Under a drone's hub hangs a stabilised camera of 0.66 kg. Two identical frames, set face to face, carry it low enough to see past the landing gear. Design that frame.

Datum: the vertical centreline between the two frames, and the top of the camera's mounting plate.
- Camera plate: M4 screws from below, 8 mm to either side and 12 mm out from the centreline.
- Hub plate: its underside is 183.5 mm up. M4 screws from above, 28 mm to either side and 12 mm out.
- Lock nuts, 7 mm across flats, must be reachable with a spanner at both ends.
- Allow 20 N in any direction for a hard landing.
- Weight and wind area should be small.
- Spray and sun; 50 a year.

The screws are 16 mm apart at the bottom and 56 mm at the top, so the natural shape is a V. I cut it from 3 mm 5052 and bend a flange at each end. One sheet part then needs no joints.

The web stands 24 mm from the centreline and the flanges turn inward, with the screws 12 mm from it, so a nut and a spanner fit beside the bend. The flanges stop 2 mm short of the centreline, leaving 4 mm between the two frames.

A window leaves two struts, 10 mm wide. It saves weight and wind area. The nuts lie behind the uncut ends, so a spanner comes in from the side, between the two webs. The struts' slope braces the frame sideways. Fore and aft they bend: 20 N shared by four struts over 140 mm gives 350 N mm each, or about 23 MPa.

The last 22 mm at each end stays straight-sided and uncut, so the bends run across full sheet. The part is tumbled and anodised.

The part in CadQuery (millimetres):

```python
"""Gimbal hanger. Two struts in a V, with a flange at each end; a pair of these, face to face, makes the frame."""

import cadquery as cq

HUB_GAP = 22
PLATE_T = 2.5
PLATE_Z = HUB_GAP + PLATE_T
GIMBAL_AT = (54, -135, -208)
HANGER_HALF = (17, 39)
HANGER_WEB = 27
HANGER_T = 3
HANGER_STRUT = 10
HANGER_SCREW, HANGER_SCREW_Y = (8, 28), 12  # at foot and top


def both(half):
    return -half, half


def grid(us, vs):
    return [(u, v) for u in us for v in vs]


top, (foot, head), straight = -PLATE_Z - GIMBAL_AT[2], HANGER_HALF, 22
half = [(foot, -1), (foot, straight), (head, top - straight), (head, top + 1)]
outline = (
    cq.Workplane("XZ")
    .polyline(half + [(-x, z) for x, z in half[::-1]])
    .close()
    .extrude(-(HANGER_WEB + 1))
)
window = [(foot - HANGER_STRUT, straight), (head - HANGER_STRUT, top - straight)]
opening = (
    cq.Workplane("XZ", origin=(0, HANGER_WEB, 0))
    .polyline(window + [(-x, z) for x, z in window[::-1]])
    .close()
    .extrude(HANGER_T)
    .edges("|Y")
    .fillet(5)
)
inside = (
    cq.Workplane("XY", origin=(0, 2, HANGER_T))
    .box(2 * (head + 1), HANGER_WEB - HANGER_T - 2, top - 2 * HANGER_T, centered=(True, False, False))
    .edges("|X and >Y")
    .fillet(HANGER_T)
)
foot_holes = (
    cq.Workplane("XY")
    .pushPoints(grid(both(HANGER_SCREW[0]), [HANGER_SCREW_Y]))
    .circle(4.5 / 2)
    .extrude(HANGER_T)
)
top_holes = (
    cq.Workplane("XY", origin=(0, 0, top - HANGER_T))
    .pushPoints(grid(both(HANGER_SCREW[1]), [HANGER_SCREW_Y]))
    .circle(4.5 / 2)
    .extrude(HANGER_T)
)

hanger = (
    cq.Workplane("XY", origin=(0, 2, 0))
    .box(2 * (head + 1), HANGER_WEB - 2, top, centered=(True, False, False))
    .edges("|X and >Y")
    .fillet(2 * HANGER_T)
    .cut(inside)
    .intersect(outline)
    .cut(opening)
    .cut(foot_holes)
    .cut(top_holes)
)

result = hanger
```
